- Purpose: keep dust and splashes (IP54) out of a robot joint, under a moulded plastic cap that may warp slightly.
- Datum: the joint axis where it meets the seam. The seam is a plane tilted 10° to the axis's normal.
- Housing rim in that seam: a 149 mm cylinder with a 139 mm bore, cut at the tilt.
- The cap has a recess of 147.2 mm diameter, seen along the axis, whose floor stands 1.3 mm above the rim when closed.
- Four M4 screws on a 137 mm circle, at ±33 and ±96° from the tilt's high side, pass through the seam. The remaining 168° has no screw, so the push on the cap must stay low.
- The cap is opened for service and closed again.
- 3,000 a year, used indoors and out.

With 168° of rim unscrewed, a firm seal would lift the cap there. Closed-cell EPDM foam is soft, keeps water out of its cells and stands weather.

It is 2 mm thick and squeezed to 1.3 mm, by a third. That leaves travel to follow a warped cap. It pushes back with an estimated 0.2 N/mm, about 40 N over the open stretch.

A steel-rule die cuts it flat from sheet. The seam cuts the round housing at 10°, so the outline is an ellipse, longer by 1 / cos 10°, or 1.5%. A round gasket would lie 1.1 mm too far in at the high and low sides.

The band is 3.8 mm wide at the narrow axis: its inner edge follows the housing's bore, and its outer edge stays 0.3 mm inside the recess. Ears of 4.2 mm radius surround the screws, because the screw circle lies inside the band. Their 4.3 mm holes also hold the gasket in place once the screws are in.

The part in CadQuery (millimetres):

```python
"""Large cap gasket. Closed-cell EPDM foam in the seam's plane, squeezed by a third: it follows the cap's warp and pushes back with 0.2 N a mm."""

import math
import cadquery as cq

SEAM_SLANT = 10
CAP_SKIRT = 0.9
GASKET = 2


def sin(angle):
    return math.sin(math.radians(angle))


def cos(angle):
    return math.cos(math.radians(angle))


r = 74.5
cap_screw = 4
cap_circle = 137
cap_angles = (33, 96, -96, -33)
wall = 5
mouth_r = r - wall


def polar(r, angle):
    return r * cos(angle), r * sin(angle)


gasket_r = r - CAP_SKIRT - 0.3
spots = [(x / cos(SEAM_SLANT) + 0.1, y) for x, y in (polar(cap_circle / 2, a) for a in cap_angles)]
profile = (
    cq.Sketch()
    .ellipse(gasket_r / cos(SEAM_SLANT), gasket_r)
    .ellipse(mouth_r / cos(SEAM_SLANT), mouth_r, mode="s")
    .push(spots)
    .circle(cap_screw / 2 + 2.2)
    .circle(cap_screw / 2 + 0.15, mode="s")
    .reset()
    .clean()
)
gasket = cq.Workplane("XY").placeSketch(profile).extrude(GASKET)

result = gasket
```
